- Closes the top of a motor's connector block against coolant, and comes off when the leads are fitted.
- Datum: on the block's top face, on its centre line, 20 in front of its rear edge; x across, y to the rear, z up, in mm.
- Top face: x ±20 from y -23 to 10, then x ±12.5 to y 20.
- Opening: x ±10.5 from y -17 to 17, crossed by an arm x ±17 from y -5.5 to 7. Two 6 mm screw holes at x ±16, y -12 must be covered too.
- Fixing point: a 3.4 mm hole through the 3 mm rear wall, at z -4, for an M3 x 8 screw with a 0.5 mm sealing washer.
- In front of y -23 a 1 mm rubber gasket, squeezed to 0.85, and then a receptacle's flange stand up to z 2.
- No load but handling and water jets (the motor is IP 65, so dust must stay out too); over 100 °C.
- 3,000 a year.

The top face has no room for screws from above, so the one screw comes through the rear wall and the lid needs something behind that wall to hold it. A lug 9 mm wide and 6 mm thick hangs 8 mm down inside the opening, 0.1 mm from the wall. It is tapped M3, and the screw enters it by about 4.4 mm.

That screw keeps the lid on but doesn't press it down. Sealing is left to a bed of flange sealant that can be parted later.

A lip 2 mm deep fits the long arm of the opening with 0.25 mm a side and places the lid. The plate follows the block's outline and covers both screw holes. It is 2 mm thick, so it ends level with the receptacle's flange.

Lug, lip and plate come out of one die in A380, with draft on each. Only the thread is cut afterwards.

The model, in build123d:

```python
"""Connector lid."""

from build123d import *

DRAFT, CORE_DRAFT = 1, 3
BLOCK_W = 40
BLOCK_H = 52
BLOCK_FRONT = -23
BLOCK_REAR = 20
RELIEF_X = 12.5
REAR_RELIEF_Y = 10
ROOM = (10.5, -17, 17)
LID_T, LID_LIP, LID_SCREW_Z, LID_LUG = 2, 2, 48, (9, 6, 8)
DOWN = (Align.CENTER, Align.CENTER, Align.MAX)


def nearest(things, *point):
    return min(things, key=lambda thing: (thing.center() - Vector(*point)).length)


def outline(points, plane=Plane.XZ):
    """A closed outline on a plane; a third number rounds that corner."""
    with BuildSketch(plane) as sketch:
        Polygon(*dict.fromkeys(point[:2] for point in points), align=None)
        for x, y, radius in [point for point in points if len(point) == 3]:
            fillet(nearest(sketch.vertices(), x, y), radius)
    return sketch.sketch


BLOCK_BACK = Plane((0, BLOCK_REAR, LID_SCREW_Z), x_dir=(-1, 0, 0), z_dir=(0, 1, 0))
LID_LUG_Y = ROOM[2] - 0.1  # its rear face, at the lid


def lid_casting():
    half = BLOCK_W / 2
    with BuildPart() as lid:
        right = [(half, BLOCK_FRONT, 1), (half, REAR_RELIEF_Y, 2), (RELIEF_X, REAR_RELIEF_Y + 0.4, 1), (RELIEF_X, BLOCK_REAR, 2)]
        extrude(outline(right + [(-x, y, r) for x, y, r in right[::-1]], Plane.XY), LID_T, taper=CORE_DRAFT)
        fillet(lid.faces().sort_by(Axis.Z)[-1].edges(), 0.8)
        with BuildSketch(Plane.XY.rotated((180, 0, 0))):  # the lip that finds the room
            with Locations((0, -(ROOM[1] + ROOM[2]) / 2)):
                RectangleRounded(2 * ROOM[0] - 0.5, ROOM[2] - ROOM[1] - 0.5, 2)
        extrude(amount=LID_LIP, taper=5)
        with BuildSketch(Plane.XY.rotated((180, 0, 0))):  # the lug for its screw
            with Locations((0, LID_LUG[1] / 2 - LID_LUG_Y)):
                RectangleRounded(*LID_LUG[:2], 1)
        extrude(amount=LID_LUG[2], taper=DRAFT)
    return lid.part


with BuildPart() as lid:
    add(lid_casting())
    with Locations(Pos(0, 0, -BLOCK_H) * Location(BLOCK_BACK)):
        Cylinder(3 / 2, BLOCK_REAR - LID_LUG_Y + LID_LUG[1] + 1, align=DOWN, mode=Mode.SUBTRACT)

result = lid.part
```
